Please design the gear on the shaft of a small can motor. The shaft is 2 mm across, with a light straight knurl of 2.02 mm, and ends 13 mm from the motor's mounting face. The motor gives 20 mN·m at stall and 7,500 rpm free.

The mating wheel is acetal, with 32 teeth, module 0.5, 20° and shift −0.3. Its axis is 11 mm away, and its teeth lie 9.5 to 13.5 mm from the mounting face. The part must also carry a ring magnet for a speed sensor, 4.05 mm bore, 7.5 mm outside and 4 mm long, set 4.7 to 8.7 mm from that face.

Once on the shaft, gear and magnet must pass through a 7.9 mm hole as the motor is fitted. On the line, gear and magnet must find their depth without a gauge. 200,000 a year.

An 11 mm centre distance at module 0.5 leaves 12 teeth beside the wheel's 32. A shift of +0.3 strengthens their roots and brings the tip diameter to 7.3 mm, which still passes the 7.9 mm hole. The part is brass, turned from rod and then hobbed. It cuts easily and holds a press fit on a 2 mm shaft.

The teeth are 5.8 mm wide and overlap the wheel by 1.0 mm at one end and 0.8 mm at the other, so small errors in depth don't matter.

Both stops are built in. The bore is blind, with a 1.5 mm floor, and the gear is pressed on until the shaft meets it. A 4 mm hub, 5.7 mm long, carries the magnet, which slides up against the ends of the teeth and so lands 4.7 to 8.7 mm from the motor's face. Its bore has 0.05 mm of play on the hub, so it is glued there. The hub also lengthens the bore round the shaft to 10 mm. Chamfers at its mouth guide shaft and magnet.

The model, in CadQuery:

```python
"""Pinion. z = 0 is its toothed end, 14.5 mm from the motor's mounting face, and z rises toward the motor."""

import math
import cadquery as cq


def polar(radius, angle, centre=(0, 0)):
    return centre[0] + radius * math.cos(math.radians(angle)), centre[1] + radius * math.sin(math.radians(angle))


LEAD_IN = 0.3
MOTOR_PINION = dict(module=0.5, teeth=12, shift=0.3)
PRESSURE_ANGLE = 20
THINNING = 0.1  # of the module, off each tooth: gives the mesh its backlash
PINION_W = 5.8
PINION_HUB_D, PINION_HUB_L = 4, 5.7  # carries the encoder magnet and stiffens the motor's shaft
PINION_L = PINION_W + PINION_HUB_L
PINION_BORE, PINION_FLOOR = 2, 1.5  # blind: it is pressed on until the shaft's end meets the floor


def gear_radii(module, teeth, shift, relief=0):
    pitch = module * teeth / 2
    return pitch - module * (1.25 + relief - shift), pitch, pitch + module * (1 + shift)


def gear_outline(module, teeth, shift, relief=0):
    """Involute teeth with round roots; the first tooth points along x."""
    root, pitch, tip = gear_radii(module, teeth, shift, relief)
    pressure = math.radians(PRESSURE_ANGLE)
    base = pitch * math.cos(pressure)
    foot = max(base, root + 0.2 * module)
    involute = lambda angle: math.tan(angle) - angle
    at_pitch = (math.pi / 2 + 2 * shift * math.tan(pressure) - THINNING) / teeth
    flank = [(r, math.degrees(at_pitch + involute(pressure) - involute(math.acos(base / r)))) for r in (foot + (tip - foot) * f for f in (0, 0.2, 0.45, 0.72, 1))]
    step = 360 / teeth
    outline = cq.Workplane("XY").moveTo(*polar(foot, -flank[0][1]))
    for middle in (k * step for k in range(teeth)):
        rising = [polar(r, middle - half) for r, half in flank]
        falling = [polar(r, middle + half) for r, half in reversed(flank)]
        outline = (
            outline.spline(rising[1:], includeCurrent=True)
            .threePointArc(polar(tip, middle), falling[0])
            .spline(falling[1:], includeCurrent=True)
            .threePointArc(polar(root, middle + step / 2), polar(foot, middle + step - flank[0][1]))
        )
    return outline.close()


pinion = (
    gear_outline(**MOTOR_PINION)
    .extrude(PINION_W)
    .union(cq.Workplane("XY").circle(PINION_HUB_D / 2).extrude(PINION_L))
)
pinion = (
    pinion.cut(cq.Workplane("XY", origin=(0, 0, PINION_FLOOR)).circle(PINION_BORE / 2).extrude(PINION_L - PINION_FLOOR))
    .faces(">Z")
    .edges()
    .chamfer(LEAD_IN)
)

result = pinion
```
